Design the moving body that joins ball nut, guide blocks and payload plate in a vacuum stage. Origin: on the screw's axis, under the payload's middle; x along the screw, z up.
- Payload plate, flat: M4 at (±25, ±24), 3 mm dowels at (0, ±24). 40 kg, with 1,500 N along x, peak 4,300 N.
- A fixed cover, 38 wide, lies between z = 27.5 and 30 over the whole travel.
- Two guide blocks, 40 wide, tops at z = -17.5, middles at x = -18 and 25; each has four M3 threads at 15 x 28, 3.6 deep.
- Ball nut: body 22, 28 long behind a flange 7 thick that seats at x = -30, facing -x; M4 at (y, z) = (±8, ±13.9). It must be free to find the screw's line.
- Frame walls: 45 apart below z = -0.5, opening at 45° to 53; rims at z = 5.
- Two M3, 12 apart, on each side for a switch flag.
- -10 to +180 °C; 200 made yearly.

The cover splits the way up to the payload, so the body ends in two wings, 8 thick and 20 from the axis inside. Their tops at z = 34 clear the cover by 4 mm, and the saddle between them stays 2.5 below it.

One block of 6061, milled, keeps nut face, block seat and wing tops true to each other without joints; both wings are skimmed together. Between the frame walls the body is 43 wide, 1 mm clear each side, and where they open it widens to 50.

The nut's bore is 22.5, right through, so the nut can shift a little before its screws are tightened. The body is 70 long, but the wings run on 10 mm over the nut's flange and give the payload 80 mm of seat.

Eight long M3 reach the blocks from the saddle, with heads sunk to z = 14.5. They pass the nut's bore with 1 mm of wall. A 2 mm rib lies against the blocks' sides and squares the body to the rail.

CAD program (CadQuery, mm):

```python
"""Carriage. About the screw's axis, under the middle of the wings."""

from math import cos, radians, sin
import cadquery as cq

WIDTH = 60
AXIS_Z = 38  # screw's axis above the frame's underside
EDGE = 0.5  # chamfer on outer edges and lead-ins
PITCH = {2.5: 0.45, 3: 0.5, 4: 0.7, 5: 0.8}  # ISO metric coarse
CLEAR = {2.5: 2.9, 3: 3.4, 4: 4.5, 5: 5.5}  # ISO 273 medium
RUN_OUT = 2  # pitches of drilled hole under a blind thread
PIN_D = 3
PIN_SEAT = 5.5
RAIL_Z = 6.5
BLOCK_W = 40
BLOCK_H = 14
BLOCK_HOLES = (15, 28)
BLOCK_X = (-18, 25)  # from the middle of the wings; the second stands out from under the carriage
BLOCK_PATTERN = [(i * BLOCK_HOLES[0] / 2, j * BLOCK_HOLES[1] / 2) for i in (-1, 1) for j in (-1, 1)]
NUT_PCD = 32
NUT_ANGLE = 60
NUT_THREAD = 11
NUT_ROOM = 22.5  # right through the carriage; the nut has play, and is set to the screw
NUT_HOLES = [(i * NUT_PCD / 2 * cos(radians(NUT_ANGLE)), j * NUT_PCD / 2 * sin(radians(NUT_ANGLE))) for i in (-1, 1) for j in (-1, 1)]
WING_L, WING_T, WING_Y = 80, 8, 24
WING_TOP, WING_BOTTOM, SADDLE_TOP = 34, 15, 25  # above the screw
BODY_W, OVERHANG = 50, 10  # the wings overhang the nut's flange
KEEL_W, KEEL_TOP = 43, 0.5  # between the base's walls the body is narrower, under a 45 degree slope
BODY_BOTTOM = RAIL_Z + BLOCK_H - AXIS_Z
DATUM_H = 2  # rib that lies against the blocks' sides
WING_PITCH, WING_THREAD = 25, 8
WING_HOLES = [(i * WING_PITCH, j * WING_Y) for i in (-1, 1) for j in (-1, 1)]
WING_PINS = [(0, j * WING_Y) for j in (-1, 1)]
FLAG_X, FLAG_Z, FLAG_THREAD = 6, 26, 5  # M3 pair for a switch flag
BLOCK_SCREWS = [(block + x, y) for block in BLOCK_X for x, y in BLOCK_PATTERN]
BLOCK_SEAT, SINK_D = 14.5, 6  # seat of their heads; counterbore for M3


def mirrored(half):
    """A whole outline from its right half, which runs upward."""
    return [*half, *((-x, y) for x, y in reversed(half))]


def above(z):
    """A face at that height, seen from above."""
    return cq.Workplane("XY", origin=(0, 0, z))


def tap_drill(size):
    return round(size - PITCH[size], 2)


def drill_depth(size, thread):
    return thread + RUN_OUT * PITCH[size]


def tapped(part, face, points, size, thread):
    """Blind threads, with the drilled run-out under them."""
    return (
        part.copyWorkplane(face)
        .pushPoints(points).hole(size, thread)
        .pushPoints(points).hole(tap_drill(size), drill_depth(size, thread))
    )


WING_IN, WING_OUT = WING_Y - WING_T / 2, WING_Y + WING_T / 2
BODY_START = OVERHANG - WING_L / 2
SLOPE_TOP = KEEL_TOP + (BODY_W - KEEL_W) / 2
CARRIAGE_SECTION = [
    (-KEEL_W / 2, BODY_BOTTOM), (BLOCK_W / 2, BODY_BOTTOM), (BLOCK_W / 2, BODY_BOTTOM - DATUM_H), (KEEL_W / 2, BODY_BOTTOM - DATUM_H),
    *mirrored([(KEEL_W / 2, KEEL_TOP), (BODY_W / 2, SLOPE_TOP), (BODY_W / 2, WING_BOTTOM), (WING_OUT, WING_BOTTOM), (WING_OUT, WING_TOP), (WING_IN, WING_TOP), (WING_IN, SADDLE_TOP)]),
]

nut_face = cq.Workplane(cq.Plane((BODY_START, 0, 0), (0, -1, 0), (-1, 0, 0)))
under_wings = cq.Workplane("XY", origin=(-WING_L / 2, 0, WING_BOTTOM - WIDTH)).box(OVERHANG, WIDTH, WIDTH, centered=(False, True, False))
between_wings = cq.Workplane("XY", origin=(-WING_L / 2, 0, WING_BOTTOM)).box(OVERHANG, 2 * WING_IN, WIDTH, centered=(False, True, True))

carriage = (
    cq.Workplane("YZ")
    .polyline(CARRIAGE_SECTION).close()
    .extrude(WING_L / 2, both=True)
    .cut(under_wings)
    .cut(between_wings)
    .faces(">Z").edges().chamfer(EDGE)
    .copyWorkplane(nut_face).pushPoints([(0, 0)]).hole(NUT_ROOM)
    .edges("%CIRCLE").chamfer(EDGE)
)
carriage = tapped(carriage, nut_face, NUT_HOLES, 4, NUT_THREAD)
carriage = (
    carriage.copyWorkplane(above(SADDLE_TOP))
    .pushPoints(BLOCK_SCREWS).cboreHole(CLEAR[3], SINK_D, SADDLE_TOP - BLOCK_SEAT)
)
carriage = (
    tapped(carriage, above(WING_TOP), WING_HOLES, 4, WING_THREAD)
    .pushPoints(WING_HOLES).cskHole(4, 4 + 2 * EDGE, 90, WING_THREAD)
    .pushPoints(WING_PINS).cskHole(PIN_D, PIN_D + 2 * EDGE, 90, PIN_SEAT)
)
for s in (-1, 1):
    side = cq.Workplane(cq.Plane((0, s * WING_OUT, FLAG_Z), (1, 0, 0), (0, s, 0)))
    carriage = tapped(carriage, side, [(-FLAG_X, 0), (FLAG_X, 0)], 3, FLAG_THREAD)

result = carriage
```
